This link of a robot's levelling parallelogram joins two parallel pins 1,220 mm apart and also carries cables. At each pin, count from the face of the ear that holds it. The link may begin at 4 mm. A 50 × 68 × 8 mm seal comes first, then two 32008 taper bearings (40 × 68 × 19 mm) back to back between 14 and 64 mm, and a screwed cap closes the outer end. Push and pull reach 10 kN. On the side away from the ears, a 21 mm cable bundle is clipped at 210, 570 and 930 mm from the lower pin, each clip on an M6 screw 11 mm off the centre line. A flat guard stands there on M6 posts at 182, 238, 278 and 318 mm, 37 mm either side of the line. Keep it light, as it swings with the arm. 1,000 a year, greased in service.

Eyes, bar and cable seats in one piece point to a casting. I choose A356 aluminium in sand, since the link swings and its load is modest.

The bar is 46 × 54 mm with 10 mm deep flutes on two sides, which leaves roughly 1,900 mm². 10 kN is then about 5 MPa. Buckling would take some 140 kN, and the link stretches only 0.1 mm, so the tool stays level.

The eyes are 98 mm across and 68 mm wide. Each is bored to 67.98 mm from both sides up to a 12 mm shoulder, which keeps the bearings' outer rings apart. Four M5 threads hold the cap. A grease port opens between the bearings and a vent behind the outer one.

Raised pads carry the clips and posts, so their M6 threads lie in solid metal and not in a flute. The flutes stop short of the clip pads at 570 and 930 mm. Two 6.8 mm holes near the eyes clamp the casting for boring.

The model, in CadQuery:

```python
"""Rear rod.

x runs from the lower pin to the upper one, and z = 0 is the middle of the eyes. The ears' faces lie at z = 38; caps, clips and guard are on the -z side.
"""

import math
import cadquery as cq


def ring(r, count, start=0):
    angles = [math.radians(start + 360 * k / count) for k in range(count)]
    return [(r * math.cos(a), r * math.sin(a)) for a in angles]


def grid(xs, ys):
    return [(x, y) for x in xs for y in ys]


def facing(origin, way):
    """The plane at origin that looks along way."""
    return cq.Plane(origin=origin, xDir=(0, 1, 0) if way[0] else (1, 0, 0), normal=way)


LOWER_ARM = 1220
DRAFT = 1.5
SNUG = 0.02  # a bearing's journal over its bore, m6, or its cup over its seat, N7
PITCH = {5: 0.8, 6: 1}
BEARING_OD, BEARING_WIDTH, BEARING_ABUT = 68, 19, 60
SEAL_WIDTH = 8
EYE_GAP, SEAL_ROOM = 4, 2
EYE_SHOULDER = 12  # between the cups' backs: the bearings' load centres lie 42 mm apart
EYE_SPIGOT = 7
EYE_R, EYE_W = 49, 68
EYE_SCREW, EYE_SCREWS, EYE_SCREW_R = 5, 4, 40.5
REAR_ROD_BAR = (46, 54)
FLUTE_EDGE, FLUTE_DEPTH = 8, 10
REAR_FLUTES = ((100, 172), (335, 548), (592, 908), (952, 1120))
REAR_ROD_CLIPS, REAR_ROD_PAD = (210, 570, 930), -42
SLEEVE_PLATE = (176, 92)
SLEEVE_POSTS = ((182, 238, 278, 318), (-37, 37))
SLEEVE_PAD = -44

# Lengths count from the face of the ear that holds the pin.
INNER_CUP = EYE_GAP + SEAL_WIDTH + SEAL_ROOM + BEARING_WIDTH
OUTER_CUP = INNER_CUP + EYE_SHOULDER
REACH = EYE_GAP + EYE_W


def pads(xs, width, height, r, start, end):
    """Cast pads under the rod that narrow from start to end."""
    return (
        cq.Workplane(facing((0, 0, start), (0, 0, -1)))
        .pushPoints([(x, 0) for x in xs])
        .rect(width - 2 * r, height - 2 * r)
        .offset2D(r)
        .extrude(start - end, taper=DRAFT)
    )


def spun(points):
    """A solid of revolution about z from (radius, z) corners."""
    return cq.Workplane("XZ").polyline(points).close().revolve(360, (0, 0), (0, 1)).val()


def drilled(plane, places, d, depth, thread, pitch):
    """What drills and taps take out."""
    r, core = d / 2, (d - pitch) / 2
    tool = spun([(0, 0), (r, 0), (r, -thread), (core, -thread), (core, -depth), (0, -depth - 0.6 * core)])
    return [tool.moved(plane.location * cq.Location((x, y, 0))) for x, y in places]


def tapped(plane, places, d, thread):
    """Blind tapped holes, drilled three pitches deeper."""
    return drilled(plane, places, d, thread + 3 * PITCH[d], thread, PITCH[d])


def grease_port(plane, depth):
    """M10 x 1 for a DIN 71412 nipple or a DIN 906 plug."""
    return drilled(plane, [(0, 0)], 10, depth, 12, 1)


def bored(plane, steps, lead=1):
    """A stepped bore under a plane: (diameter, depth) from the mouth inward, and the mouth's lead-in."""
    points = [(0, 0), (steps[0][0] / 2 + lead, 0)]
    since = lead
    for d, depth in steps:
        points += [(d / 2, -since), (d / 2, -depth)]
        since = depth
    return spun(points + [(0, -since)]).moved(plane.location)


# The fluted bar and its eyes, which narrow both ways from the parting
width, thickness = REAR_ROD_BAR
half = (
    cq.Workplane("XY", origin=(LOWER_ARM / 2, 0, 0))
    .slot2D(LOWER_ARM + width, width)
    .extrude(thickness / 2, taper=DRAFT)
    .faces(">Z").edges().fillet(6)
)
for a, b in REAR_FLUTES:
    flute = (
        cq.Workplane(facing(((a + b) / 2, 0, thickness / 2 + 1), (0, 0, -1)))
        .slot2D(b - a, width - 2 * FLUTE_EDGE)
        .extrude(FLUTE_DEPTH + 1, taper=8)
        .faces("<Z").edges().fillet(5)
    )
    half = half.cut(flute)
eyes = (
    cq.Workplane("XY")
    .pushPoints([(0, 0), (LOWER_ARM, 0)])
    .circle(EYE_R)
    .extrude(EYE_W / 2, taper=DRAFT)
)
rod = half.union(eyes).mirror("XY", union=True)

# Pads for the clips and the sleeve's posts
rod = rod.union(pads(REAR_ROD_CLIPS, 38, 41, 8, -15, REAR_ROD_PAD))
rod = rod.union(pads(SLEEVE_POSTS[0], 22, SLEEVE_PLATE[1] + 4, 9, 0, SLEEVE_PAD))

bores = []
holes = tapped(facing((0, 0, REAR_ROD_PAD), (0, 0, -1)), grid(REAR_ROD_CLIPS, (11,)), 6, 13)
holes += tapped(facing((0, 0, SLEEVE_PAD), (0, 0, -1)), grid(*SLEEVE_POSTS), 6, 13)

for x, out in ((0, -1), (LOWER_ARM, 1)):
    cap_side = facing((x, 0, -EYE_W / 2), (0, 0, -1))
    ear_side = facing((x, 0, EYE_W / 2), (0, 0, 1))

    # The outer cup's seat with the shoulder, from the cap's side, and the seat of the inner cup and the seal
    seat, depth = BEARING_OD - SNUG, REACH - OUTER_CUP
    bores.append(bored(cap_side, [(seat, depth), (BEARING_ABUT, depth + EYE_SHOULDER + 1)]))
    bores.append(bored(ear_side, [(seat, INNER_CUP - EYE_GAP)]))

    holes += tapped(cap_side, ring(EYE_SCREW_R, EYE_SCREWS, 180 / EYE_SCREWS), EYE_SCREW, 2 * EYE_SCREW + 3)

    # The grease way into a rod's eye, between its two bearings
    middle = -EYE_W / 2 + REACH - OUTER_CUP + EYE_SHOULDER / 2
    holes += grease_port(facing((x + out * EYE_R, 0, middle), (out, 0, 0)), EYE_R + 1 - BEARING_ABUT / 2)

    # The old grease leaves between the outer bearing and the cap
    under = -EYE_W / 2 + EYE_SPIGOT + 3
    holes += grease_port(facing((x + out * EYE_R, 0, under), (out, 0, 0)), EYE_R + 1 - BEARING_OD / 2)

rod = rod.cut(cq.Workplane("XY").newObject(bores))
rod = rod.cut(cq.Workplane("XY").newObject(holes))

# Clamp holes, for milling
result = (
    rod.copyWorkplane(cq.Workplane("XY", origin=(0, 0, thickness / 2)))
    .pushPoints([(85, 0), (LOWER_ARM - 85, 0)])
    .hole(6.8)
)
```
